Two cast halves of a drone's motor pod meet level with the arm's axis and must keep spray off a warm circuit board inside. They stand 2 mm apart when screwed up, on 5 mm sleeves at x = 42.5, y = ±15 mm from the rotor's axis. The joint follows a drum 83 mm across with a 1.8 mm wall, and a lamp nose that reaches x = 54, 40 mm wide at its tip and 46 mm at x = 22; from the other side a 35 mm arm tube enters and ends at x = -44. At its front the nose's lower half has a 22 mm lamp opening, open at the top, and a lens glued before it, whose top edge lies level with that half's joint face. The pods are opened for repair, and 12,000 seals are needed a year.

The joint is flat, so the seal can be cut from sheet in one stroke. Silicone stays soft in the heat of the electronics.

Sheet of 2.5 mm is pressed to the 2 mm gap, a squeeze of 20 per cent. The band round the drum is 3.2 mm wide, against a wall of 1.8 mm. Its outer edge lies 0.2 mm inside the drum's face and its spare width reaches inward, so it covers 1.6 mm of the wall; laid 0.5 mm off, it still covers 1.1 mm on the worse side.

At the nose the sheet is left whole from the drum outward, which closes the top of the lamp opening too. Two 5 mm holes there fit round the loose sleeves and keep them in place until the screws pass through.

The tube is the difficult spot, because it breaks the flat joint. The band turns into two tails that run along it as far as x = -52. The space between them is 34.4 mm, so the 35 mm tube presses each by 0.3 mm. That shuts only the two slits beside the tube. Above and below it the cast halves lie bare on the tube, and spray could creep the 8 mm from the tails' ends to the tube's end. So a thin bead of neutral-cure silicone sealant goes right round the tube at x = -48, midway along these 8 mm, before the halves are closed on it, and again after each repair. The sealant bonds to the tails too, so each repair also takes a new gasket. The bead is laid on at assembly and is no part of the cut sheet, so the model below is the gasket alone.

The part in build123d (millimetres):

```python
"""Pod gasket. Its nose lies between the pod's upper half and the lamp's lens, and its two tails against the tube."""

import math
from build123d import *

TUBE_D = 35
TUBE_STOP = -44
POD_D = 83
NOSE_TIP = 54
NOSE_HALF = 20
NOSE_SCREWS = [(42.5, -15), (42.5, 15)]
NOSE_SPACER = 5  # the sleeves round these screws limit the gasket's squeeze
POD_GASKET = (3.2, 2.5)  # width and thickness


def inset(points, by):
    """The polygon with each side moved inward."""
    pairs = list(zip(points, points[1:] + points[:1]))
    hand = math.copysign(1, sum(a[0] * b[1] - a[1] * b[0] for a, b in pairs))
    normals = [Vector(a[1] - b[1], b[0] - a[0]).normalized() * hand for a, b in pairs]
    moves = [(m + n) * (by / (1 + m.dot(n))) for m, n in zip(normals[-1:] + normals, normals)]
    return [(p[0] + v.X, p[1] + v.Y) for p, v in zip(points, moves)]


def outline(points, radius=0):
    """A polygon as a face that looks up, with rounded corners."""
    face = Face(Wire.make_polygon([(*p, 0) for p in points]))
    face = face if face.normal_at().Z > 0 else Face(Wire.make_polygon([(*p, 0) for p in reversed(points)]))
    return face.fillet_2d(radius, face.vertices()) if radius else face


def box_plan(x0, x1, y0, y1):
    return [(x0, y0), (x1, y0), (x1, y1), (x0, y1)]


def nose_plan(tip):
    return [(22, -NOSE_HALF - 3), (tip, -NOSE_HALF), (tip, NOSE_HALF), (22, NOSE_HALF + 3)]


tube_side = TUBE_D / 2 - 0.3
with BuildPart() as gasket:
    with BuildSketch():
        Circle(POD_D / 2 - 0.2)
        add(outline(inset(nose_plan(NOSE_TIP), 0.2), 3.5))
        add(outline(box_plan(TUBE_STOP - 8, 0, -tube_side - POD_GASKET[0], tube_side + POD_GASKET[0])))  # the tails; at assembly a bead of sealant at x = -48 joins them round the tube
        Circle(POD_D / 2 - 0.2 - POD_GASKET[0], mode=Mode.SUBTRACT)
        add(outline(box_plan(-POD_D, 0, -tube_side, tube_side)), mode=Mode.SUBTRACT)
        with Locations(*NOSE_SCREWS):
            Circle(NOSE_SPACER / 2, mode=Mode.SUBTRACT)
    extrude(amount=POD_GASKET[1])

result = gasket.part
```
